This is the stern of a small submarine. It carries the fins, the motor and two servos. Datum: its forward face, 100 mm across, on the axis; y runs aft, z up.

- Tail section, y = 0: O-ring on that face, four M4 screws from ahead at x, z = ±26.9, each in a 7 mm collar 1.5 high.
- Three fin glands, y = 55, to port, starboard and down. Outer faces 45 from the axis; 10 mm in diameter for 12, then 8 to a depth of 21.8. Fin roots are 61 × 9.
- Motor mount: 46 mm flange seated at y = 94, three M3 screws at radius 19.5; body 29 to y = 121, neck 20 to y = 150.
- Stern tube: 16 mm, flange 18 × 1.5, ending at y = 164.
- Two servo feet on the forward face: M3 screws at x = ±14, z = ±31; tongues 10 wide, 2 deep, z = ±22 to ±32.

A fin may be pushed with 50 N, 138 mm from the axis. Depth 20 m, fresh water, one piece.

Everything here hangs on one tapered shell, so I print it in PLA and mill the forward face that the O-ring seals on. A bare print isn't sure to stay dry: 20 m of water is 2 bar, a print can seep between its layers, and milling opens them beside the O-ring. So I have the shell printed solid, and thin epoxy brushed over the outside and the milled face before anything is glued in. The face is then rubbed flat again, but not through to the print. The holes are kept free of this coat, for their glue, inserts and collars.

The skin runs straight from 50 mm radius to 11 over 164 mm, with a wall of about 4 mm round the open room. Further aft the inside steps down to the mount's body and neck with 0.5 mm of room, so that the stern tube, not the print's bore, centres the mount.

At y = 55 the skin is only 37 mm from the axis. Each fin root therefore stands out 8 mm as a 61 × 9 ellipse that continues the blade, with a 14.5 mm boss round the gland. The boss holds the gland over nearly its whole 21.8 mm: 50 N × 93 mm over that length presses its inner end with about 210 N, and its outer end with 50 N more, about 260 N.

The gland holes and the stern tube's bore have 0.2 mm a side for glue. Pads on the forward face take the servo feet, with notches for their tongues, so the linkages can be set while the cone is open.

The part in FreeCAD (millimetres):

```python
"""Tail cone, printed solid; thin epoxy seals its outside and its milled forward face."""

import math
import FreeCAD as App
import Part
from FreeCAD import Vector

STARBOARD = Vector(-1, 0, 0)
AFT = Vector(0, 1, 0)
ORIGIN = Vector(0, 0, 0)
HULL_R, WALL = 50, 4
SEAM = 0.3
CONE_Y, CONE_LENGTH, CONE_END_R = 1032, 164, 11
PUSH_FIT, GLUE_LINE, LEAD_IN = 0.2, 0.2, 0.5  # a side; the glue line outlasts a print's scatter
CONE_BORE_R = 42
CONE_SCREW_R = 38
CONE_BOSS = 12
CONE_COLLAR_D = 7
CONE_COLLAR = 1.5
CONE_SCREWS = [(CONE_SCREW_R * math.sin(math.radians(a)), CONE_SCREW_R * math.cos(math.radians(a))) for a in (45, 135, 225, 315)]
BOSS_D = 11
STERN_Y = 1087
STERN_ROOT = 45
ROOT_CHORD = 61
ROOT_THICK = 9
ROOT_BOSS_D = 14.5
GLAND_LENGTH = 21.8
GLAND_D = 10
GLAND_NECK_D = 8
GLAND_HEAD = 12
SERVO_SEAT = 22
TONGUE = (10, 2, 10)
FOOT_WIDTH = 38
FOOT_SCREW_X = 14
FOOT_SCREW_Z = 31
FOOT_PAD_Z = 26
FOOT_PAD = 10
FOOT_SCREWS = [(side * FOOT_SCREW_X, level * FOOT_SCREW_Z) for level in (1, -1) for side in (1, -1)]
MOTOR_Y = 1150
MOUNT_D = 29
MOUNT_WALL = 3
MOUNT_SEAT_Y = 1126
MOUNT_SCREW_R = 19.5
MOUNT_NECK_D = 20
MOUNT_LAP = 8
MOUNT_ROOM = 0.5
MOUNT_SCREWS = [(MOUNT_SCREW_R * math.sin(math.radians(a)), MOUNT_SCREW_R * math.cos(math.radians(a))) for a in (0, 120, 240)]
STERN_TUBE_D = 16
STERN_TUBE_LENGTH = 22
STERN_FLANGE_D = 18
STERN_FLANGE = 1.5
CONE_END = CONE_Y + CONE_LENGTH
STERN_TUBE_Y = CONE_END - STERN_TUBE_LENGTH
MOUNT_END = STERN_TUBE_Y + MOUNT_LAP - MOTOR_Y


def outline(points):
    return Part.Face(Part.makePolygon([Vector(x, y, 0) for x, y in points + points[:1]]))


def root_fairing():
    """Like the boss and the hole below, it runs inward along -x from the root's face."""
    oval = Part.Ellipse(Vector(0, ROOT_CHORD / 2, 0), Vector(0, 0, ROOT_THICK / 2), ORIGIN)
    return Part.Face(Part.Wire(oval.toShape())).extrude(STARBOARD * GLAND_LENGTH)


def root_boss():
    return Part.makeCylinder(ROOT_BOSS_D / 2, GLAND_LENGTH - 0.3, ORIGIN, STARBOARD)


def gland_hole():
    head, neck = GLAND_D / 2 + GLUE_LINE, GLAND_NECK_D / 2 + GLUE_LINE
    profile = outline([(-GLAND_LENGTH, 0), (0, 0), (0, head + 0.3), (-0.3, head), (-GLAND_HEAD, head), (-GLAND_HEAD, neck), (-GLAND_LENGTH, neck)])
    return profile.revolve(ORIGIN, Vector(1, 0, 0), 360)


def cone_r(y):
    return HULL_R - (HULL_R - CONE_END_R) * y / CONE_LENGTH


def at_roots(shape):
    return [shape.transformed(root.toMatrix()) for root in roots]


seat, floor, neck_end = MOUNT_SEAT_Y - CONE_Y, MOTOR_Y + MOUNT_WALL + MOUNT_ROOM - CONE_Y, MOTOR_Y + MOUNT_END + MOUNT_ROOM - CONE_Y
mount_r, neck_r = MOUNT_D / 2 + MOUNT_ROOM, MOUNT_NECK_D / 2 + MOUNT_ROOM
tube_r, flange_r, recess = STERN_TUBE_D / 2 + GLUE_LINE, STERN_FLANGE_D / 2 + GLUE_LINE, CONE_LENGTH - STERN_FLANGE - 0.3
roots = [App.Placement(Vector(0, STERN_Y - CONE_Y, 0), App.Rotation(AFT, turn)) * App.Placement(Vector(STERN_ROOT, 0, 0), App.Rotation())
         for turn in (0, 180, 90)]

part = outline([(0, 0), (HULL_R - SEAM, 0), (cone_r(SEAM), SEAM), (CONE_END_R, CONE_LENGTH), (0, CONE_LENGTH)]).revolve(ORIGIN, AFT, 360)
part = part.fuse(at_roots(root_fairing())).removeSplitter()

# Flange, room, seat of the motor mount and bore of the stern tube
room = outline([(0, 0), (CONE_BORE_R, 0), (CONE_BORE_R, CONE_BOSS + 5), (cone_r(seat) - WALL, seat), (mount_r + LEAD_IN, seat), (mount_r, seat + LEAD_IN),
                (mount_r, floor), (neck_r, floor + 6), (neck_r, neck_end), (tube_r, neck_end + 3), (tube_r, recess), (flange_r, recess),
                (flange_r, CONE_LENGTH), (0, CONE_LENGTH)]).revolve(ORIGIN, AFT, 360)
part = part.cut(room)

for x, z in CONE_SCREWS:
    centre = Vector(x, 0, z)
    part = part.fuse(Part.makeCylinder(BOSS_D / 2, CONE_BOSS, centre, AFT)).removeSplitter()
    part = part.cut(Part.makeCylinder(2.5, CONE_BOSS - 2, centre, AFT))
    part = part.cut(Part.makeCylinder(CONE_COLLAR_D / 2 + PUSH_FIT, CONE_COLLAR + PUSH_FIT, centre, AFT))

part = part.fuse(at_roots(root_boss())).removeSplitter()
part = part.cut(at_roots(gland_hole()))
part = part.cut([Part.makeCylinder(2, 7.5, Vector(x, seat, z), AFT) for x, z in MOUNT_SCREWS])

# Pads for the servo feet, each with a notch for the tongue
notch_width = TONGUE[0] + 2 * PUSH_FIT
pad = Part.makeBox(FOOT_WIDTH, FOOT_PAD, HULL_R, Vector(-FOOT_WIDTH / 2, 0, FOOT_PAD_Z))
pad = pad.cut(Part.makeBox(notch_width, TONGUE[1] + LEAD_IN, SERVO_SEAT + TONGUE[2] + PUSH_FIT - FOOT_PAD_Z, Vector(-notch_width / 2, 0, FOOT_PAD_Z)))
pad = pad.common(Part.makeCylinder(CONE_BORE_R + 1, FOOT_PAD, ORIGIN, AFT))
part = part.fuse([pad.rotated(ORIGIN, AFT, turn) for turn in (0, 180)]).removeSplitter()
part = part.cut([Part.makeCylinder(2, 7.5, Vector(x, 0, z), AFT) for x, z in FOOT_SCREWS])

result = part.removeSplitter()
Part.show(result)
```
